Between the two wheels on each side of a tracked pool robot there's a gap inside the track. Close it, and keep the track's straight runs from sagging inward or slipping sideways. If the robot is set down on a step, the lower run may be pushed up with 75 N. 60,000 a year, in sun and chlorine.

Datum: x out from the chassis wall, y from midway between the wheels, z from the axle line. Wheels: y ±144, rims 64 in radius. The track's teeth fill x 24.8 to 53.6, tips at z ±61. A row of horns fills x 17.3 to 21.3, tips at z ±58.5. Four posts on the chassis end at x 25. Those at y ±24, z 46 have a 7.6 recess, 2 deep, and a 4.4 hole from inside the chassis. Those at y ±24, z −36 have plain holes, 7.6 at the mouth and narrowing to 7.1. Stay inside x 64.

One shallow tray does everything: its face closes the gap and its long walls guide the track. It is moulded in ASA for the sun, with 2.6 mm walls.

The walls stand at z ±60.6, 0.4 inside the tips of the teeth, so a run that is pushed in slides along them. They reach inward to x 22.3, just outside the horns. The horns overlap the walls' edges by 2 mm, which stops the track from walking outward.

The ends are cut back on a 67 mm radius round each wheel, 3 mm clear of the rim, with a crescent-shaped bevel on the face. The narrow corners there are opened at the back.

Two cross-shaped pegs drop into the lower posts and locate the plate. Two hollow posts sit in the upper recesses and take long screws from inside the tub, so no screw head shows or catches. Ribs tie posts and pegs to the long walls, where the 75 N comes in.

The model, in CadQuery:

```python
"""Side plate. Its x is the brief's y, its y the brief's z, and its z points outward from the plate's face, which lies at the brief's x 57.
TUB_X (the chassis wall), PLATE_X and PLATE_SEAT_X count from the robot's middle."""

import math
import cadquery as cq

DRAFT = 0.6  # degrees, on deep walls and bosses
SLOPE = math.tan(math.radians(DRAFT))
SHUT_OFF = math.tan(math.radians(3.5))  # the lean of faces on which a mould's halves shut
PILOT = 3.1
AXLE_Y = 144
TUB_X = 135
WEB = (21.7, 24.4)
PLATE_X, PLATE_HALF, PLATE_END, PLATE_R, PLATE_CRESCENT = 192, 60.6, 109, 67, 9
PLATE_DEEP = PLATE_X - TUB_X - WEB[0] - 0.6
PLATE_SCREWS, PLATE_PEGS, PLATE_SEAT_X = [(-24, 46), (24, 46)], [(-24, -36), (24, -36)], 158


def pilot(mouth, d, deep):
    """A drafted hole for a thread-forming screw, with its lead-in."""
    r = d / 2 + 0.07
    return (
        cq.Workplane("XZ")
        .polyline([(0, 0), (r + 0.45, 0), (r, 0.6), (r - deep * SLOPE * 0.9, deep), (0, deep)])
        .close()
        .revolve(360, (0, 0, 0), (0, 1, 0))
        .translate(mouth)
    )


def rib(a, b, z0, z1, thick):
    """A drafted rib from a to b in plan, with its root at z0 and its tip, of that thickness, at z1."""
    long = math.dist(a, b)
    draft = 2 * abs(z1 - z0) * SLOPE
    root = cq.Plane(
        origin=((a[0] + b[0]) / 2, (a[1] + b[1]) / 2, z0),
        xDir=(b[0] - a[0], b[1] - a[1], 0),
        normal=(0, 0, 1),
    )
    return (
        cq.Workplane(root)
        .rect(long + draft, thick + draft)
        .workplane(offset=z1 - z0)
        .rect(long, thick)
        .loft(ruled=True)
    )


def plate_body(inset=0):
    """The side plate as a solid slab, between the wheels, with a crescent bevel toward each; its face lies on z = 0."""
    top = inset + 0.42
    slab = (
        cq.Workplane("XY", origin=(0, 0, -PLATE_DEEP - inset))
        .rect(2 * (PLATE_END - inset), 2 * (PLATE_HALF - inset))
        .workplane(offset=PLATE_DEEP)
        .rect(2 * (PLATE_END - top), 2 * (PLATE_HALF - top))
        .loft(ruled=True)
    )
    r, rise = PLATE_R + inset, 6
    bay = (
        cq.Workplane("XY", origin=(0, 0, -50))
        .moveTo(AXLE_Y, 0)
        .circle(r - 0.5)
        .workplane(offset=50 - rise - inset / 2)
        .moveTo(AXLE_Y, 0)
        .circle(r)
        .workplane(offset=rise + 1)
        .moveTo(AXLE_Y - PLATE_CRESCENT * (rise + 1) / rise, 0)
        .circle(r + 0.5)
        .loft(ruled=True)
    )
    return slab.cut(bay).cut(bay.mirror("YZ"))


def horn_relief():
    """Open the narrow wedges at the plate's end toward the wheel."""
    z0, z1 = -PLATE_DEEP - 1, -10
    inset0, inset1 = (2.7 + (z + PLATE_DEEP) * SHUT_OFF for z in (z0, z1))
    return (
        cq.Workplane("XY", origin=((93 + 125) / 2, 0, z0))
        .rect(125 - 93 - 2 * inset0, 2 * (PLATE_HALF - inset0))
        .workplane(offset=z1 - z0)
        .rect(125 - 93 - 2 * inset1, 2 * (PLATE_HALF - inset1))
        .loft(ruled=True)
    )


seat = PLATE_SEAT_X - PLATE_X
plate = plate_body().cut(plate_body(2.6))  # its long walls carry the track's runs, and their edges guide its horns
relief = horn_relief()
plate = plate.cut(relief).cut(relief.mirror("YZ"))

posts = (
    cq.Workplane("XY", origin=(0, 0, seat))
    .pushPoints(PLATE_SCREWS)
    .circle(7.4 / 2)
    .extrude(-seat - 1.5, taper=-DRAFT)
)
plate = plate.union(posts)

for x, y in PLATE_PEGS:
    for dx, dy in ((3.5, 0), (0, 3.5)):  # cross pegs
        plate = plate.union(rib((x - dx, y - dy), (x + dx, y + dy), -1.5, seat - 8, 1.3))
for x, y in PLATE_SCREWS + PLATE_PEGS:
    plate = plate.union(rib((x, y), (x, math.copysign(PLATE_HALF - 1.5, y)), -1.5, -20, 1.3))
for x, y in PLATE_SCREWS:
    plate = plate.cut(pilot((x, y, seat), PILOT, -seat - 2.6))

result = plate
```
